A cargo drone lands on sprung legs fixed to a cross beam. This frame ties the rear face of that beam to the fuselage. y runs from the centre line, z from the floor.

- Beam: z 320 to 340, out to y ±139, held by M5 bolts at y ±125, z 330. At touchdown it pushes this frame up with 780 N.
- Two tray rails run through it: y 133 to 147, z 340 to 365. Wheel drag makes the frame push up on each with 320 N, or pull down as hard when the drone lands drifting backward.
- The tray and cargo pass between the rails, above z 340.
- Belly skin outside: keel 264, half width 205 at z 494, 1.5 thick; the frame is bonded to it.
- Two 3 mm stringers at y ±46 bear at z 288.
- The nose door starts at z 448 here, so nothing may reach that high.
- Yearly need: 60.

A closed ring is ruled out, because the door takes the space above z 448. The frame is therefore a floor web with a short horn beside each rail, ending at z 372. It is laser-cut from 2 mm 6061-T6, since everything it does happens in one plane.

The web supports each rail from below, and a 6.9 mm lip hooks over its top. When drag pulls the frame down, 320 N acts about 7 mm out on that lip: 2.2 N m over 15.6 mm³ gives about 140 MPa, under the yield of 240. Touchdown puts 390 N on each M5 bolt, and drag in a forward landing adds 320 N: 710 N in all, which is 71 MPa of bearing pressure in 2 mm.

Two 80 x 32 slots lighten the web, and their lower edges at z 288 seat the notched stringers, which hold the frame square while it is bonded.

The model, in CadQuery:

```python
"""Front gear frame, drawn flat: the solid's x is the brief's y, its y is the brief's z, and its z runs forward to the beam."""

import math
import cadquery as cq

SIDES = (1, -1)  # left, right
CLEAR = {2.5: 2.9, 3: 3.4, 4: 4.5, 5: 5.5}  # ISO 273 clearance holes
BELLY_WALL = 1.5
BOND = 0.15  # glue line of methacrylate, which fills up to 1 mm; the fillet beside it is not drawn
ROOM = BELLY_WALL + BOND  # from the outside of a skin to what is bonded in it
HULL_PAST = 5  # a half body runs on past its parting by this much
LEAN = 0.035  # draft at a rim
HULL = [
    (-790, 100, 636, 378, 495, 2.2, 2.2), (-660, 134, 653, 326, 495, 2.3, 2.4), (-490, 174, 685, 283, 495, 2.6, 2.9),
    (-330, 197, 724, 266, 495, 2.9, 3.1), (-200, 207, 741, 261, 495, 3, 3.1), (0, 212, 746, 260, 495, 3, 3.1),
    (180, 212, 749, 260, 495, 3, 3.1), (260, 211, 752, 261, 495, 3, 3.1), (360, 206, 748, 263, 495, 3, 3.1),
    (450, 197, 734, 268, 482, 2.9, 3.1), (545, 185, 708, 276, 467, 2.7, 3.1), (670, 159, 657, 291, 447, 2.5, 3),
    (772, 125, 591, 311, 432, 2.3, 2.7), (844, 88, 524, 337, 420, 2.2, 2.4), (891, 49, 464, 368, 413, 2.1, 2.2),
    (912, 6, 412, 408, 410, 2, 2),
]
FRAME_T, RAIL_LIP = 2, 7
FLOOR_SLOT_Y = 46
FLOOR_SLOT_Z = 304
FLOOR_SLOT = (80, 32)
FRONT_GEAR = (405, 336, 49, 38, 54)
LEG_TOP = 320
GEAR_BEAM = (50, 20, 2)
GEAR_BOLT_Y = 125
RAIL_Y = 147
RAIL_Z = 340
RAIL_W = 14
RAIL_H = 25


def row_at(rows, s):
    """The row at station s, on smooth curves that pass through the given rows and never overshoot them."""
    k = max(0, min(len(rows) - 2, sum(r[0] <= s for r in rows) - 1))
    step = rows[k + 1][0] - rows[k][0]
    t, out = (s - rows[k][0]) / step, []
    for i in range(1, len(rows[0])):
        rates = [(rows[j + 1][i] - rows[j][i]) / (rows[j + 1][0] - rows[j][0]) for j in (max(k - 1, 0), k, min(k + 1, len(rows) - 2))]
        p, q = (2 * a * b / (a + b) if a * b > 0 else 0 for a, b in zip(rates, rates[1:]))
        out.append((1 + 2 * t) * (1 - t) ** 2 * rows[k][i] + t * (1 - t) ** 2 * step * p + t * t * (3 - 2 * t) * rows[k + 1][i] + t * t * (t - 1) * step * q)
    return out


def belly(x, t):
    """Point t (0 to 1) of the hull's lower half at station x, from rim to rim."""
    half, _, keel, mid, _, fullness = row_at(HULL, x)
    c, s = math.cos(math.pi * t), math.sin(math.pi * t)
    r = (abs(c) ** fullness + abs(s) ** fullness) ** (-1 / fullness)
    rise = (mid - keel + HULL_PAST) * s * r
    return cq.Vector(x, -(half - LEAN * rise) * c * r, mid - rise + HULL_PAST)


def under(surface, s, t, depth):
    """The point of section s that lies depth under the surface."""
    along = surface(s + 0.2, t) - surface(s - 0.2, t)
    around = surface(s, t + 0.002) - surface(s, t - 0.002)
    inward = cq.Vector(1, 0, 0).cross(around).normalized()
    return surface(s, t) + inward * (depth * math.hypot(1, along.dot(inward) / 0.4))


GEAR_BOLTS = [(side * GEAR_BOLT_Y, LEG_TOP + GEAR_BEAM[1] / 2) for side in SIDES]
FRONT_FRAME_X = FRONT_GEAR[0] - GEAR_BEAM[0] / 2 - FRAME_T
top = RAIL_Z + RAIL_H + RAIL_LIP

# the hull narrows forward, so the front face of the plate sets its outline
points = [under(belly, FRONT_FRAME_X + FRAME_T, 0.02 + 0.96 * k / 24, ROOM) for k in range(25)]
outside = cq.Workplane("XY").spline([(p.y, p.z) for p in points]).close().extrude(FRAME_T)


def opening(half_width, low, high):
    return cq.Workplane("XY", origin=(0, low, 0)).box(2 * half_width, high - low, FRAME_T, centered=(True, False, False))


frame = (
    outside
    .cut(opening(300, top, 900))
    .cut(opening(RAIL_Y - RAIL_W + 1, RAIL_Z, 900))  # bay between the rail lips
    .cut(opening(RAIL_Y + 0.15, RAIL_Z - 0.1, RAIL_Z + RAIL_H + 0.15))  # rail notches
)

result = (
    frame
    .faces(">Z").workplane(origin=(0, 0, 0))
    .pushPoints([(side * FLOOR_SLOT_Y, FLOOR_SLOT_Z) for side in SIDES])
    .slot2D(*FLOOR_SLOT)
    .cutThruAll()
    .faces(">Z").workplane(origin=(0, 0, 0))
    .pushPoints(GEAR_BOLTS)
    .hole(CLEAR[5])
)
```
